- Shelf for the drag chain that takes cables and hoses to a router's moving gantry.
- Datum: outer face, lower edge and front end of the base's left side wall, which is 2 thick, 40 high and 520 long; mm.
- The wall has holes for M4 screws 32 up, at 100, 260 and 420 from the front.
- Two limit switches sit on its inner face. Their M2 screws, at 48.9 and 471.1, 12.25 and 21.75 up, come through to the outside and must shift 1.5 either way along the wall.
- The chain is 36 wide, its middle 32 out and its underside 2 up. Its fixed end has M3 holes at 438 and 452. From a pin at 427 it lies flat forward, as far as 31.
- Behind the chain, cables and hoses need tying down against its pull.
- The gantry's upright passes over the wall, 42 up.
- Chain and lines weigh under 1 kg.
- 800 a year.

A shelf and a flange to bolt it on make an angle, so this is stock 40 x 40 x 2 mm in 6063-T6, sawn to 520 mm. It stands back to back with the side wall. Its flange is 40 mm high and passes 2 mm under the upright.

The shelf reaches 40 mm out. The chain's middle is at 32 mm, so it lies safely, although its outer 10 mm overhang. The full length carries the chain's flat run and leaves room behind it for the ties.

The switches' screws go through wall and tray together. The tray therefore has four slots, 2.5 mm wide with 3 mm between their end centres, so each switch can be set 1.5 mm either way.

Three 4.5 mm holes take the M4 screws, and two of 3.4 mm the chain's fixed end. At 510 mm from the front a 6 mm hole lets a cable tie go through the shelf and round its edge. A 4.5 mm hole at 475 mm takes a screwed tie mount.

CAD program (OpenSCAD, mm):

```openscad
// Y chain tray. Its origin is on the side wall's outer face and lower edge, half way along; x points outward, y to the front.
// Holes are placed in the machine's coordinates: x = 0 is the middle of the machine, y = 0 the wall's front end, z = 0 the bench, 18 below the wall.

$fn = 96;

BASE_L = 520;
FOOT_H = 18;
ANGLE_W = 40;  // side members and chain trays
ANGLE_T = 2;
SIDE_X = 205;
TRAY_SCREW_YS = [100, 260, 420];
TRAY_SCREW_Z = 50;
Y_TRAVEL = 402;
Y_DOG_Z = 41;
TIE_T = 1.3;
SWITCH_PITCH = 9.5;
SWITCH_SLOT_W = 2.5;
SWITCH_SET = 3;  // between a slot's end centres: each switch can be set 1.5 either way
DOG_ALONG = 6;  // where a dog stands over its switch at the end of travel
DOG_ABOVE = 10.1;
LINK_INNER_W = 25;
FIXED_END_HOLES = [-25, -11];
Y_CHAIN_X = -237;
Y_CHAIN_FIXED = 427;
LINES_W = 14;
TIE_HOLE_D = 6;
Y_TIE_Y = 510;
Y_MOUNT_Y = 475;
LINES_LANE = (LINK_INNER_W - LINES_W) / 2 - TIE_T;  // off the chains' middle, away from the frame; the loom has the other side
LOOM_LANE = (LINES_W + TIE_T) / 2;
CLEAR_3 = 3.4;
CLEAR_4 = 4.5;
SIDES = [-1, 1];
eps = 0.1;

// From the machine's coordinates to the tray's.
module in_tray() {
    rotate([0, 0, 180])
        translate([SIDE_X, -BASE_L / 2, -FOOT_H])
            children();
}

// A cut through the upright leg; the profile's y runs along the tray.
module through_wall(y, z) {
    translate([-SIDE_X - ANGLE_T / 2, y, z])
        rotate([0, 90, 0])
            linear_extrude(ANGLE_T + 2 * eps, center = true)
                children();
}

// A hole through the flat leg.
module floor_hole(d, x, y) {
    translate([x, y, FOOT_H - eps])
        cylinder(d = d, h = ANGLE_T + 2 * eps);
}

module switch_slot(length = SWITCH_SET, width = SWITCH_SLOT_W) {
    hull()
        for (s = SIDES)
            translate([0, s * length / 2])
                circle(d = width);
}

// An equal angle along Y, its heel on the axis.
module angle(leg, length) {
    rotate([90, 0, 0])
        linear_extrude(length, center = true)
            polygon([[0, 0], [leg, 0], [leg, ANGLE_T], [ANGLE_T, ANGLE_T], [ANGLE_T, leg], [0, leg]]);
}

// The holes that the left side member and the chain tray share.
module tray_joint() {
    for (y = TRAY_SCREW_YS)
        through_wall(y, TRAY_SCREW_Z)
            circle(d = CLEAR_4);
    for (s = SIDES, t = SIDES)
        through_wall(BASE_L / 2 + s * (Y_TRAVEL / 2 + DOG_ABOVE),
                     Y_DOG_Z - DOG_ALONG + t * SWITCH_PITCH / 2)
            switch_slot();
}

difference() {
    angle(ANGLE_W, BASE_L);
    in_tray() {
        tray_joint();
        // the chain's fixed end
        for (x = FIXED_END_HOLES)
            floor_hole(CLEAR_3, Y_CHAIN_X, Y_CHAIN_FIXED - x);
        // the tie beside the lines
        floor_hole(TIE_HOLE_D, Y_CHAIN_X - LINES_LANE + (LINES_W + TIE_T) / 2, Y_TIE_Y);
        // the loom's mount
        floor_hole(CLEAR_4, Y_CHAIN_X + LOOM_LANE, Y_MOUNT_Y);
    }
}
```
